Two forks hook over this bar, the upper of two on a truck's fork carrier to ISO 2328 class 2A. That standard fixes the hooking edge: lip 16 mm thick, 20° bevel, 407 mm over both bars. Sizes are from the bar's front face, top edge and middle.

- A backrest 800 mm wide inside fits over the ends. Its M12 bolts are 55 mm below the top and 20 mm behind the front face.
- Two steel hooks, 100 mm long at 105 mm each side of the middle, are welded to the back, 13 to 43 mm below the top. They hang the carrier on the truck.
- End posts, 25 mm wide, join it to the lower bar.
- Each fork is 100 mm wide, slides by hand and locks with a 12 mm spring pin from above. Centres are wanted from 120 to 670 mm apart.
- The forks must not slide across the middle.
- At rated load each fork pulls 12 kN forward and 7.4 kN down.

300 a year, indoors.

With the forks fully apart, each pulls 230 mm outside its hook. Forward bending is 12 kN x 230 mm = 2.8 kNm. Counting only the 117 mm below the lip, a bar 40 mm thick sees 88 MPa, and the vertical load adds 19 MPa. That suits S355 flat bar, 130 x 40 mm, sawn to 800 mm.

The lip is milled from the solid, 13 mm high, with a 3 mm radius at its root. Twelve notches, 16 mm wide and 10 mm deep, take the 12 mm lock pins. They sit every 55 mm from 60 to 335 mm each side of the middle, which gives the fork spacings asked for.

An M8 thread in the middle, behind the lip, takes a screw whose head stops the forks from crossing over. Each end has an M12 thread 24 mm deep for the backrest. The bar is painted after the hooks and posts are welded on.

CAD program (OpenSCAD, mm):

```openscad
// Upper bar.

$fn = 96;

// [diameter, pitch, core drill]
M8 = [8, 1.25, 6.8];
M12 = [12, 1.75, 10.2];

CARRIER_T = 40;
CARRIER_W = 800;
CARRIER_Z = 376;
CARRIER_H = 407;
LIP = 16;
LIP_H = 13;
BEVEL = 20;
CARRIER_TOP = CARRIER_Z + CARRIER_H;
UPPER_H = 130;
NOTCHES = [for (k = [-1, 1], i = [0:5]) k * (60 + 55 * i)];
NOTCH_W = 16;
NOTCH_H = 10;
LIP_R = 3;
LIP_BREAK = 2;
REST_BOLT_Z = 728;
eps = 0.01;

// Tapped hole, down from the origin: thread to depth, core two pitches deeper.
module tap(thread, depth) {
    core_depth = depth + 2 * thread[1];
    translate([0, 0, -depth])
        cylinder(d = thread[0], h = depth + eps);
    translate([0, 0, -core_depth])
        cylinder(d = thread[2], h = core_depth + eps);
}

module carrier_profile(height) {
    foot = LIP + LIP_H * tan(BEVEL);
    // rounds only the inner corner at the foot of the lip
    offset(r = -LIP_R) offset(delta = LIP_R)
        polygon([
            [0, 0],
            [CARRIER_T, 0],
            [CARRIER_T, height - LIP_H],
            [foot, height - LIP_H],
            [LIP, height],
            [LIP_BREAK, height],
            [0, height - LIP_BREAK]
        ]);
}

// Upright, as on the truck: length along x from the middle, front face at y = 0, z up from the bottom edge to the lip.
module carrier_bar(height, notches = []) {
    difference() {
        rotate([90, 0, 90])
            linear_extrude(height = CARRIER_W, center = true)
                carrier_profile(height);
        for (x = notches)
            translate([x - NOTCH_W / 2, -eps, height - NOTCH_H])
                cube([NOTCH_W, CARRIER_T + 2 * eps, NOTCH_H + eps]);
    }
}

difference() {
    carrier_bar(UPPER_H, NOTCHES);

    // ends
    for (k = [-1, 1])
        translate([k * CARRIER_W / 2, CARRIER_T / 2, REST_BOLT_Z - CARRIER_TOP + UPPER_H])
            rotate([0, k * 90, 0])
                tap(M12, 24);

    translate([0, CARRIER_T - 9, UPPER_H - LIP_H])
        tap(M8, 20);
}
```
